At 2560 rpm and up to 30 N m, this body carries the ten blade groups of a flail mower. Each group swings on a pin at 68 mm radius, held by welded lugs; its blade eyes reach in to 45 mm radius, and it pulls outwards with 2.4 kN. Shaft stubs with plugs of 57.95 mm diameter and 12 mm length are welded into both ends, their flanges 440.3 mm apart, in bearings about 520 mm apart; 200 are needed a year.

The worst case is a lost blade group, which leaves 2.4 kN unbalanced. At mid-span that bends the rotor with 2400 x 520 / 4 = 312 N m.

A seamless S355 tube of 65 x 4 mm has a section modulus of 11 000 mm³, so it sees 28 MPa, and about three times that at the edge of a small hole. Torque adds less than 2 MPa. At 32.5 mm radius the tube stays 12 mm clear of the blade eyes.

The tube is faced to 440.3 mm. Drawn tube isn't round enough inside to centre a shaft, so both ends are bored to 58 mm, 14 mm deep. That leaves 2 mm behind each plug and a wall of 3.5 mm. A 0.5 mm chamfer leads the plugs in. One 4 mm hole at mid-length lets hot air out while the second end is welded.

CAD program (FreeCAD, mm):

```python
"""Rotor tube."""

import FreeCAD as App
import Part
from FreeCAD import Vector

LUG_T = 6.35
VENT_D = 4
HEAD_LEFT, HEAD_RIGHT = 220, -257  # inner faces of the head's side plates, which carry the bearings
HEAD_W = HEAD_LEFT - HEAD_RIGHT
ROTOR_TUBE_D = 65
ROTOR_WALL = 4
STUB_FLANGE_L = 10
STUB_PLUG_L = 12
WRAP_GAP = 2
STUB_SEAT = 58
STUB_SEAT_L = STUB_PLUG_L + 2
ROTOR_TUBE_L = HEAD_W - 2 * (LUG_T + WRAP_GAP + STUB_FLANGE_L)

tube = Part.makeCylinder(ROTOR_TUBE_D / 2, ROTOR_TUBE_L)
tube = tube.cut(Part.makeCylinder(ROTOR_TUBE_D / 2 - ROTOR_WALL, ROTOR_TUBE_L))
for z in (0, ROTOR_TUBE_L - STUB_SEAT_L):
    tube = tube.cut(Part.makeCylinder(STUB_SEAT / 2, STUB_SEAT_L, Vector(0, 0, z)))

# lead-in chamfers at the mouths of the seats
mouths = [
    e for e in tube.Edges
    if isinstance(e.Curve, Part.Circle)
    and abs(e.Curve.Radius - STUB_SEAT / 2) < 1e-4
    and min(abs(e.Curve.Center.z), abs(e.Curve.Center.z - ROTOR_TUBE_L)) < 1e-4
]
tube = tube.makeChamfer(0.5, mouths)

vent = Part.makeCylinder(VENT_D / 2, ROTOR_TUBE_D, Vector(0, 0, ROTOR_TUBE_L / 2), Vector(-1, 0, 0))
tube = tube.cut(vent)  # vent for welding

result = tube
Part.show(result)
```
